At the ends of two slides, a moving plate runs over a fixed one with 79.5 mm between their parallel faces. Rubber buffers stop it there. We need one block that can be bolted to either plate, to carry a buffer or to be struck by one. The buffers are 75 or 50 mm across, on an M10 stud 28 mm long, and push along the slide with up to 17 kN. At rest, a buffer must touch neither plate. Each machine takes 14 blocks, so 56 a year.

One block for both jobs works only if the buffer's axis lies midway between the plates. I put the M10 thread 40 mm above the base: a second block hanging from the opposite plate then has its axis at 39.5 mm. At rest, the 75 mm buffer clears the plates by about 2 mm; whether it brushes them when squeezed is to be tested.

The block is 60 mm high, which leaves 19.5 mm to the passing plate, 100 mm wide and 50 mm long. It is milled from S355 bar, and the buffer's thread runs right through.

The push tips the block: 17 kN × 40 mm = 680 N m. Two M12 screws, 25 mm from the tipping edge, hold this with 27 kN between them. They stand 64 mm apart, one on each side of the buffer's thread, so the holes do not meet. Their heads are sunk 13 mm, below the top face.

The part in build123d (millimetres):

```python
"""Stop block."""

from types import SimpleNamespace as Sizes
from build123d import *

CLEAR = {3: 3.4, 4: 4.5, 5: 5.5, 6: 6.6, 8: 9, 10: 11, 12: 13.5, 20: 22, 24: 26}  # ISO 273
SINK = {4: 8, 6: 11, 8: 15, 10: 18, 12: 20}  # counterbores for ISO 4762
DECK_SINK = 13
STOP = Sizes(t=50, w=100, h=60, screws=64, axis=40, thread=10)
UP = (Align.CENTER, Align.CENTER, Align.MIN)
ADD, CUT = Mode.ADD, Mode.SUBTRACT
SIDE = Location(Plane.YZ)


def row(pitch, count):
    return [pitch * (k - (count - 1) / 2) for k in range(count)]


def grid(dx, dy, nx=2, ny=2, at=(0, 0)):
    return [(at[0] + x, at[1] + y) for x in row(dx, nx) for y in row(dy, ny)]


def spots(points, z=0):
    return [Pos(x, y, z) for x, y in points]


def bore(places, d, depth):
    """Holes that go down from each place."""
    with Locations(*places):
        Cylinder(d / 2, depth, align=(Align.CENTER, Align.CENTER, Align.MAX), mode=CUT)


def block(w, depth, z0, z1, mode=ADD, at=(0, 0)):
    with Locations((*at, z0)):
        Box(w, depth, z1 - z0, align=UP, mode=mode)


def stop_holes(stops):
    return [p for at in stops for p in grid(0, STOP.screws, 1, 2, at)]


with BuildPart() as stop:
    block(STOP.t, STOP.w, 0, STOP.h)
    with Locations(*spots(stop_holes([(0, 0)]), STOP.h)):
        CounterBoreHole(CLEAR[12] / 2, SINK[12] / 2, DECK_SINK)
    bore([Pos(STOP.t / 2, 0, STOP.axis) * SIDE], STOP.thread, STOP.t)

result = stop.part
```
